Installers bolt the load cables to a switchgear cabinet's 400 V bars through a window in its side. Afterwards the window has to be shut, so that nobody can reach the live bars without a tool. It is 330 mm wide and 460 mm high, with corners of 15 mm radius, in a flat wall of 2 mm sheet that can take screws anywhere round it. The cabinet stands indoors beside a walkway, where people brush past. The cover is opened only when cables are connected or checked. Forty a year are needed.

Opened perhaps once in years, this cover needs no hinge or lock: four screws make it safe, since they can't be undone by hand. It is a flat plate of DC01, 2 mm thick like the wall round it, laser-cut and painted.

Its 390 × 520 mm lap the window by 30 mm on every side. The screws sit in the middle of that lap, 15 mm from the cover's edge and 15 mm from the window's, so both sheets keep metal round their holes. The holes are 5.5 mm for 4.8 mm tapping screws, which leaves play for lining up all four.

The corners are rounded to 8 mm, because people pass close by. The rim of the outer face stands 2 mm proud of the wall, where a sharp laser-cut edge could cut a hand or a sleeve, so it is broken by 0.5 mm all round before the plate is painted. No folds are needed; screwed flat against the wall, the sheet is held at all four corners.

The part in FreeCAD (millimetres):

```python
"""Cable cover."""

import FreeCAD as App
import Part
from FreeCAD import Vector

SIDES = (-1, 1)
CLEAR = {4: 4.5, 4.8: 5.5, 5: 5.5, 6: 6.6, 8: 9, 10: 11, 12: 13.5, 16: 17.5, 20: 22, 24: 26}
EDGE_BREAK = 0.5  # on cut edges that lie open to the hand
CABINET_T = 2
CABLE_COVER, CABLE_COVER_AT, CABLE_COVER_LAP = (390, 520), (220, 360), 30
Y = Vector(0, 1, 0)


def rods(points, way, d, length):
    """A cylinder from each point along way."""
    return [Part.makeCylinder(d / 2, length, p, way) for p in points]


def corners(w, h):
    return [(u * w / 2, v * h / 2) for u in SIDES for v in SIDES]


def cable_cover_screws():
    return [Vector(CABLE_COVER_AT[0] + x, 0, CABLE_COVER_AT[1] + z) for x, z in corners(*(size - CABLE_COVER_LAP for size in CABLE_COVER))]


def make_cable_cover():
    w, h = CABLE_COVER
    x, z = CABLE_COVER_AT
    plate = Part.makeBox(w, CABINET_T, h, Vector(x - w / 2, -CABINET_T, z - h / 2))
    corner_edges = [e for e in plate.Edges if abs(e.Length - CABINET_T) < 1e-6]
    plate = plate.makeFillet(8, corner_edges)
    outer_rim = [e for e in plate.Edges if abs(e.CenterOfMass.y + CABINET_T) < 1e-6]
    plate = plate.makeChamfer(EDGE_BREAK, outer_rim)
    return plate.cut(rods(cable_cover_screws(), -Y, CLEAR[4.8], CABINET_T))


result = make_cable_cover()
Part.show(result)
```
